Leads from the current transformers run along two inner walls of the breaker's tank. They are held by bought nylon clips, which need something to snap onto.
- Each wall gets one bar with three clips: one in the middle, the others 130 mm either side on one wall and 110 mm on the other. One design serves both.
- A clip is 10 mm wide and snaps over a 5 mm round rod. Its jaws reach 3.3 mm behind the rod's axis, toward the wall.
- The walls are 3 mm stainless 304. One of them holds the SF6 in, so it may not be drilled.
- A fitter may pull on a clip with 20 N while laying the leads.
- The tank is still empty when the bars go in. They are never serviced.
- Quantity: 2,000 a year.

Clips for a 5 mm rod settle the section, so the bar is simply 5 mm stainless 304 rod with both ends bent down as feet. A wire bender makes it in one go, without a tool of its own. The feet are welded to the wall, which stays unpierced, and the steel is the wall's own grade.

It is 290 mm long between the feet's axes. The bends have a 7.5 mm radius on the axis, which leaves 275 mm straight. The outer clips at 130 mm need 270 mm, so one length suits both walls.

The rod's axis stands 12 mm off the wall. The clip's jaws reach back 3.3 mm, so 8.7 mm stays free behind them for snapping on.

A 20 N pull in the middle gives at most 20 x 290 / 4 / 12.3 = 118 MPa, even if the feet gave no stiffness at all.

The part in build123d (millimetres):

```python
"""Lacing bar. It stands on its two feet, at z = 0."""

from build123d import *

LACING_D, LACING_L, LACING_H, LACING_R = 5, 290, 12, 7.5


def discs(d, points=((0, 0),), plane=Plane.XY):
    with BuildSketch(plane) as sketch:
        with Locations(*points):
            Circle(d / 2)
    return sketch.sketch


x = LACING_L / 2
with BuildPart() as bar:
    with BuildLine(Plane.XZ) as path:
        FilletPolyline((-x, 0), (-x, LACING_H), (x, LACING_H), (x, 0), radius=LACING_R)
    sweep(discs(LACING_D, [(-x, 0)]), path.line)

result = bar.part
```
